A router's spindle moves up and down on this part.

Datum: middle of its lower edge, on the back face. Sizes are sideways, height.

Behind:
- four guide blocks, 70 wide, centred at (±85, 231) and (±85, 401), each with four M8 threads at ±28.5, ±22.5
- the lifting screw's nut housing, M8 threads at (±29, 241) and (±29, 261)

In front:
- the spindle's foot, with six M8 screws at ±86, heights 47, 107 and 167. Its upright key is 7.96 wide, stands 2.5 proud and runs from 55.5 to 154.5
- two stiffening ribs, 19 thick and 446 high, standing on the lower edge's level, outside the guide blocks

The cutter's tip is 219 below the datum and can be pushed with 1,050 N any way. The moving unit weighs about 112 kg. 60 a year.

Guide blocks, nut housing, spindle and ribs all bolt to this plate, so it must be flat and true on both faces. I mill it from 25.4 mm 6061 tooling plate, 280 wide and 446 high.

The width follows from the neighbours. The guide blocks end 120 from the middle, and the ribs need a screw line beyond them, at 130.5. The rib screws go in from the back, seven a side at 66 pitch, and their sunk heads miss the blocks. Block and nut housing screws are sunk from the front. The spindle's six holes are tapped right through.

At the tip, 1,050 N makes 472 Nm at the lower blocks, 16 MPa in the bare plate. Stiffness matters more, hence the ribs.

An 8 mm keyway, 3 deep, keeps the spindle upright. It leaves only 0.04 mm for the key, which holds alignment but may call for hand fitting.

The part in CadQuery (millimetres):

```python
"""Slide."""

import cadquery as cq


def pair(half, middle=0):
    return [middle - half, middle + half]


def row(count, pitch, middle=0):
    return [middle + (k - (count - 1) / 2) * pitch for k in range(count)]


def grid(us, vs):
    return [(u, v) for u in us for v in vs]


INCH = 25.4
FLAT = 19.05
CLEAR = 9
RECESS, RECESS_DEPTH = 15, 8.4          # counterbores for ISO 4762 heads
BLOCK_HOLES = (22.5, 28.5)      # half pitches, along and across
Z_RAIL_Y = pair(85)
SLIDE_HALF, SLIDE_H = 140, 446
Z_BLOCKS = grid(Z_RAIL_Y, (231, 401))
NUT_Z = (231, 271)
HOUSING_SCREWS = grid(pair(29), pair(10, sum(NUT_Z) / 2))
SPINDLE_SCREWS, SPINDLE_KEY = grid(pair(86), (47, 107, 167)), (55, 155)
CHEEK_Y = SLIDE_HALF - FLAT / 2
CHEEK_SCREWS = row(7, 66, SLIDE_H / 2)
Z_BLOCK_SCREWS = [
    (y + across, z + along)
    for y, z in Z_BLOCKS
    for along, across in grid(pair(BLOCK_HOLES[0]), pair(BLOCK_HOLES[1]))
]

front = cq.Workplane("YZ", origin=(INCH, 0, 0))     # local x, y are y, z
back = cq.Workplane("ZY")                           # local x, y are z, y

key = (
    cq.Sketch()
    .rect(8, SPINDLE_KEY[1] - SPINDLE_KEY[0])
    .vertices()
    .fillet(3.9)
)

result = (
    cq.Workplane("XY")
    .box(INCH, 2 * SLIDE_HALF, SLIDE_H, centered=(False, True, False))
    .copyWorkplane(front)
    .pushPoints(Z_BLOCK_SCREWS + HOUSING_SCREWS)
    .cboreHole(CLEAR, RECESS, RECESS_DEPTH)
    .copyWorkplane(back)
    .pushPoints(grid(CHEEK_SCREWS, pair(CHEEK_Y)))
    .cboreHole(CLEAR, RECESS, RECESS_DEPTH)
    .copyWorkplane(front)
    .pushPoints(SPINDLE_SCREWS)
    .hole(8)
    .copyWorkplane(front)
    .center(0, sum(SPINDLE_KEY) / 2)
    .placeSketch(key)
    .cutBlind(-3)
)
```
